- Lifts a thin steel sealing strip over a moving carriage; one at each end of the carriage's bridge.
- Datum: its seat on the carriage, z = 0; y = 0 at the seat's inner edge, running outward; x from the centre.
- Seat: 55.5 mm wide, 16 mm long, with two 2.5 mm holes at x ±12, y = 7, 4.5 mm deep, and an M3 thread at x = 0, y = 5.2. Along y = 0 the bridge rises 4.5 mm from it as a wall.
- Strip: 50 mm wide, 0.1 mm thick. It passes in an arch of 120 mm radius whose crown is at y = -23, z = 7.7, and presses with a few newtons.
- It slides at 0.26 m/s for 10,000 km, dry.
- 2000 a year.

Steel sliding dry on the part for 10,000 km points to acetal, and the curved face with ribs beneath suits moulding.

The sliding face has a 25 mm radius, much tighter than the strip's 120 mm, so they touch along one line, about 6 mm from the inner edge and broken only by the screw's well, and neither long edge scrapes. The part is 4.9 mm high at its inner edge and falls to 1.2 mm over its 13 mm of length. It is as wide as the strip, so the strip's sides are carried too.

Two 2.3 mm pegs place it in the seat's holes and one M3 truss head screw holds it. The inner edge meets the bridge's wall with no gap drawn; the pegs' play lets the part move 0.1 mm outward if it comes out long. The screw's head, 6.9 mm wide and 1.9 mm high, sits on 1.5 mm of plastic in a well 7.4 mm wide, about 0.7 mm below the strip. A socket head, 3 mm high, would push into the strip.

The underside is hollowed to a 1.8 mm skin, with 3 mm ribs over the pegs and solid plastic round the screw, so that the thick end sinks little as it cools. The ribs are thicker than the skin and leave faint sinks above them, which the strip bridges.

CAD program (build123d, mm):

```python
"""Strip deflector."""

import math
from build123d import *

def sag(radius, run):
    """How far an arc leaves its tangent over that run."""
    return radius - math.sqrt(radius ** 2 - run ** 2)


EDGE_BREAK = 0.3
MOULDED_PLAY = 0.2
TOP_Z = 64
STRIP_W = 50
STRIP_T = 0.1
CROWN_R, FOOT_R, HUMP_ANGLE = 120, 75, 19.5  # the strip's arch: radius of its crown, radius of its two feet, and its slope in degrees where crown and feet meet
HUMP_RISE = (CROWN_R + FOOT_R) * (1 - math.cos(math.radians(HUMP_ANGLE)))
BRIDGE_L = 46
SEAT_Z = 67.5
DEFLECTOR_L, DEFLECTOR_R, DEFLECTOR_WALL, DEFLECTOR_RIB, DEFLECTOR_HOLLOW = 13, 25, 1.8, 3, 8
DEFLECTOR_H = TOP_Z + HUMP_RISE - SEAT_Z - sag(CROWN_R - STRIP_T / 2 - DEFLECTOR_R, BRIDGE_L / 2)  # so that the sliding face touches the strip's arch
PEG_X, PEG_Y, PEG_D, PEG_L = 12, 7, 2.5, 3
DEFLECTOR_SCREW_Y, DEFLECTOR_WELL_D, DEFLECTOR_GRIP = 5.2, 7.4, 1.5
DRAFT = 0.6
CLEAR = {3: 3.4, 4: 4.5, 5: 5.5}  # ISO 273, medium
SIDES = (1, -1)
FOOT = (Align.CENTER, Align.CENTER, Align.MIN)


def under_strip(depth):
    """All that lies so far below a deflector's sliding face."""
    with BuildPart() as drum:
        with Locations((0, 0, DEFLECTOR_H - DEFLECTOR_R)):
            Cylinder(DEFLECTOR_R - depth, 2 * STRIP_W, rotation=(0, 90, 0))
    return drum.part


def deflector_skin():
    with BuildPart() as skin:
        with BuildSketch():
            Rectangle(STRIP_W, DEFLECTOR_L, align=(Align.CENTER, Align.MIN))
        extrude(amount=HUMP_RISE, taper=2 * DRAFT)
        add(under_strip(0), mode=Mode.INTERSECT)
    return skin.part


def deflector_well():
    """Sinks the screw's head below the strip."""
    with BuildPart() as well:
        with BuildSketch(Plane.XY.offset(DEFLECTOR_GRIP)):
            with Locations((0, DEFLECTOR_SCREW_Y)):
                Circle(DEFLECTOR_WELL_D / 2)
        extrude(amount=HUMP_RISE, taper=-2 * DRAFT)
        with Locations((0, DEFLECTOR_SCREW_Y)):
            Cylinder(CLEAR[3] / 2, DEFLECTOR_GRIP, align=FOOT)
        add(under_strip(0), mode=Mode.INTERSECT)
    return well.part


with BuildPart() as hollow:
    with BuildSketch():
        with Locations((0, DEFLECTOR_WALL + DEFLECTOR_HOLLOW / 2)):
            Rectangle(STRIP_W - 2 * DEFLECTOR_WALL, DEFLECTOR_HOLLOW)
            with GridLocations(2 * PEG_X, 0, 2, 1):
                Rectangle(DEFLECTOR_RIB, DEFLECTOR_HOLLOW, mode=Mode.SUBTRACT)
        SlotCenterToCenter(2 * DEFLECTOR_SCREW_Y, DEFLECTOR_WELL_D + DEFLECTOR_RIB, rotation=90, mode=Mode.SUBTRACT)
    extrude(amount=HUMP_RISE, taper=2 * DRAFT)
    add(under_strip(DEFLECTOR_WALL), mode=Mode.INTERSECT)
with BuildPart() as deflector:
    add(deflector_skin())
    add([hollow.part, deflector_well()], mode=Mode.SUBTRACT)
    with Locations(*[(s * PEG_X, PEG_Y, -PEG_L) for s in SIDES]):
        Cylinder((PEG_D - MOULDED_PLAY) / 2, PEG_L, align=FOOT)
    chamfer(deflector.edges().group_by(Axis.Z)[0], EDGE_BREAK)

result = deflector.part
```
